A small geared motor advances the film in a deep-sea camera, one turn for each picture, and this gear, one a year, passes its 0.12 N m (0.3 at starting) to a brass wheel of 96 teeth, module 0.6 and 20 degrees, on an axis 34.2 mm away. Measured from the motor's face, the 4 mm shaft has a flat, 1.5 mm from its axis, that begins at 7 mm; the wheel's teeth lie between 7 and 11 mm, and a cam is fixed on the shaft from 12.5 mm on. The air is dry, and grease must stay off the film.

The centre distance settles the teeth: 2 × 34.2 / 0.6 − 96 = 18, which a 20 degree hob cuts without undercutting. They are thinned by 0.08 mm for backlash.

A set screw would need a hub, and there are only 5.5 mm between the flat's end and the cam. So the bore is a D, 4.04 mm across with its flat at 1.52, that slides onto the shaft and turns with it. The flat's end and the cam hold the gear endwise. At 5 mm wide it floats by 0.5 mm and still covers at least 3.5 mm of the wheel.

At starting, the tooth force is 0.3 / 0.0054 = 56 N, which bends a tooth to about 85 MPa. Free-cutting brass stands that, hobs cleanly and runs with little grease. The D is broached after hobbing, from a round pilot bore.

The model, in build123d:

```python
"""Pinion. Its D bore slides onto the motor shaft's flat; it is shut in between the flat's end and the cam.
z = 0 is the gear's end that meets the flat's end, 7 mm from the motor's face; +z points away from the motor."""

import math
from build123d import *

MODULE = 0.6
PINION_TEETH = 18
BACKLASH = 0.08
MOTOR_SHAFT_D = 4
MOTOR_FLAT = 1.5
JOURNAL_PLAY = 0.04
RIM_T = 5
Z = Vector(0, 0, 1)


def sin(degrees):
    return math.sin(math.radians(degrees))


def cos(degrees):
    return math.cos(math.radians(degrees))


def polar(r, angle):
    return r * cos(angle), r * sin(angle)


def gear_outline(teeth):
    """20 degree involute teeth, the first on +x."""
    pitch_r = MODULE * teeth / 2
    base_r, root_r, tip_r = pitch_r * cos(20), pitch_r - 1.25 * MODULE, pitch_r + MODULE

    def involute(r):
        pressure = math.acos(min(base_r / r, 1))
        return math.degrees(math.tan(pressure) - pressure)

    def half_tooth(r):
        return 90 / teeth - math.degrees(BACKLASH / 2 / pitch_r) + involute(pitch_r) - involute(r)

    radii = [root_r + (tip_r - root_r) * k / 5 for k in range(6)]
    with BuildSketch(mode=Mode.PRIVATE) as sketch:
        with BuildLine():
            for k in range(teeth):
                middle, step = 360 * k / teeth, 360 / teeth
                rise, fall = ([polar(r, middle + side * half_tooth(r)) for r in radii] for side in (-1, 1))
                Spline(*rise)
                ThreePointArc(rise[-1], polar(tip_r, middle), fall[-1])
                Spline(*fall)
                ThreePointArc(fall[0], polar(root_r, middle + step / 2), polar(root_r, middle + step - half_tooth(root_r)))
        make_face()
    return sketch.sketch


PINION_BORE_D, PINION_FLAT = MOTOR_SHAFT_D + JOURNAL_PLAY, MOTOR_FLAT + JOURNAL_PLAY / 2  # the shaft is bought, so the broach gives the play

with BuildPart() as part:
    extrude(gear_outline(PINION_TEETH), RIM_T, dir=Z)
    with BuildSketch():
        Circle(PINION_BORE_D / 2)
        split(bisect_by=Plane.YZ.offset(PINION_FLAT), keep=Keep.BOTTOM)
    extrude(amount=RIM_T, mode=Mode.SUBTRACT)

result = part.part
```
